- Bearing for the finger and thumb-end joints of a robot hand; two to a joint, 18 to a hand, 18,000 a year.
- Runs on a hardened steel axle, 2.97 mm across.
- Sits in a reamed 4.5 mm hole through an aluminium cheek. Measured from the joint's middle plane, the cheek runs from 1.1 to 4 mm.
- A steel coupler moves in the 2.2 mm slot between the cheeks, and another part swings 0.1 mm outside them. Nothing may stand out on either side.
- Turns through up to about 90°, slowly, with up to about 115 N on each bush; 840 N at rest as an overload.
- Greased at assembly, indoors.

The joint swings slowly under load, which suits a plain bronze bearing; the axle is hard, so the bush should be the softer partner. I turn it from phosphor bronze with a 3 mm bore, reamed to size once pressed in, which leaves 0.03 mm of play on the axle.

The cheek is 2.9 mm thick. The bush is 2.8 mm long, so when it is pressed flush with the outer face it ends 0.1 mm short of the coupler's slot. On 2.97 × 2.8 = 8.3 mm² the turning load is 14 MPa. The overload is 100 MPa, which it only has to bear standing still.

The outside is 4.53 mm, a press fit of 0.03 mm, so no glue or collar is needed. A 0.3 mm chamfer on the leading edge starts it straight in the aluminium.

The part in OpenSCAD (millimetres):

```openscad
// Bush. Z = 0 is the end flush with the cheek's outer face, 4 mm from the joint's middle plane; Z runs inward, to the chamfered end.

$fn = 96;

GRIP = 0.03;
AXLE_D = 3;
BUSH_D = 4.5;
BUSH_L = 2.8;

d = BUSH_D + GRIP;
bore = AXLE_D;
length = BUSH_L;
lead = 0.3;

rotate_extrude()
    polygon([
        [bore / 2, 0],
        [d / 2, 0],
        [d / 2, length - lead],
        [d / 2 - lead, length],
        [bore / 2, length]
    ]);
```
